We need a fixed pin on which a small nylon gear turns at 480 rpm in a toy's ABS gear case, 100,000 a year. Two ribs hold it, their inner faces 9.4 mm apart and each 2.1 mm thick, and it is pushed in from one side through a 3 mm hole in the case's outer wall; the holes in ribs and gear will be sized to suit the pin. The gear's smaller teeth have a root diameter of only 3.1 mm, the side load reaches 11 N between the ribs, and the pin must neither turn nor creep out.

The gear's 3.1 mm root sets the upper limit, because plastic has to remain round the pin. At 1.5 mm there is nearly 0.8 mm left. Bending is no trouble: 11 N in the middle of 9.4 mm gives 26 N mm, and on 0.33 mm³ that is 78 MPa, low for steel.

The shank is 14 mm long. The ribs measure 13.6 mm over their outer faces, so the pin's full diameter fills both holes and only its tapered point stands out. That point, 0.3 mm long, finds the second rib.

A head of 2.6 × 0.6 mm stops the pin against the first rib and still passes the 3 mm hole. Cold heading forms it from wire in one blow with hardly any waste, where turning would cut away most of a thicker bar. Rib holes 0.02 mm under size grip the shank, but a moulded hole can come out 0.03 mm larger, and then a smooth pin is 0.01 mm loose, and may turn and creep out. So the pin has a straight knurl, rolled to 1.56 mm over the crests along the first 1.8 mm under the head: that bites only into the first rib, and is still 0.05 mm oversize in such a hole.

The part in build123d (millimetres):

```python
"""Gear pin."""

import functools
from build123d import *

GEAR_PIN_D, GEAR_PIN_L, GEAR_PIN_HEAD = 1.5, 14, (2.6, 0.6)
PIN_KNURL_D, PIN_KNURL_L = 1.56, 1.8  # over the crests; it bites only into the first rib


def poly(points):
    """A polygon; a third number at a corner rounds it."""
    turn = sum(a[0] * b[1] - a[1] * b[0] for a, b in zip(points, points[1:] + points[:1]))
    with BuildSketch() as s:
        Polygon(*[p[:2] for p in points[::1 if turn > 0 else -1]], align=None)
        for x, y, *r in points:
            if r:
                fillet(s.vertices().sort_by_distance((x, y, 0))[0], r[0])
    return s.sketch


def turned(points, on=Plane.XY, mode=Mode.ADD):
    """Revolves a profile of (radius, height) about the normal of `on`."""
    solid = on.location * revolve(Plane.XZ * poly(points), Axis.Z, mode=Mode.PRIVATE)
    return solid if mode == Mode.PRIVATE else add(solid, mode=mode)


@functools.cache
def make_gear_pin():
    # straight knurl under the head, drawn plain at its crests, with a ramp at its front
    r, knurl, (head_d, head_t) = GEAR_PIN_D / 2, PIN_KNURL_D / 2, GEAR_PIN_HEAD
    with BuildPart() as p:
        turned([(0, -GEAR_PIN_L), (r - 0.15, -GEAR_PIN_L), (r, 0.3 - GEAR_PIN_L), (r, -PIN_KNURL_L), (knurl, 0.2 - PIN_KNURL_L), (knurl, 0), (head_d / 2, 0), (head_d / 2, head_t, 0.2), (0, head_t)])
    return p.part


result = make_gear_pin()
```
